A trick yo-yo has a string gap between two spinning aluminium faces. In each face sits a friction ring, which must leave the string alone in play and grab it when the player feeds in slack. Design that ring.

Heights are from the floor of its seat:

- The seat is an annular groove, 19.1 mm outside and 13.8 mm inside, with its rim at 1.1 mm.
- The opposite groove's floor is at 6.36 mm and holds the same ring.
- The string is polyester, 1.3 mm thick. Two strands side by side must run free; four must not pass.
- The string may drag on each ring with 20 N, along the groove or across it.
- The ring must stay put at 6,000 rpm, yet the player must be able to replace it when worn.
- It meets sweat, dust and string fibres.

Production needs 40,000 rings a year.

Silicone grips polyester string and stands up to sweat. A flat ring needs no mould: a steel-rule die cuts it from 1 mm strip that already carries a primed adhesive, since common glues do not hold silicone.

At 19 mm outside and 14 mm inside, the ring drops into the groove with 0.05 mm to spare at the outer wall and 0.1 mm at the inner. The walls stop it sliding sideways. Only the adhesive stops it turning: 20 N over 130 mm² is 0.15 MPa, to be proved on the chosen tape.

The thickness, 1.0 mm with the adhesive, puts the surface 0.1 mm under the rim. Strip that varies by 0.1 mm then never stands proud to catch a running string. Two such rings face each other 4.36 mm apart. Two strands (2.6 mm) pass and four (5.2 mm) wedge. The player peels off a worn ring and sticks in a new one.

The part in CadQuery (millimetres):

```python
"""Response pad."""

import cadquery as cq

PAD_D, PAD_BORE = 19.0, 14.0
PAD_T = 1.0  # with its adhesive

result = (
    cq.Workplane("XY")
    .circle(PAD_D / 2)
    .circle(PAD_BORE / 2)
    .extrude(PAD_T)
)
```
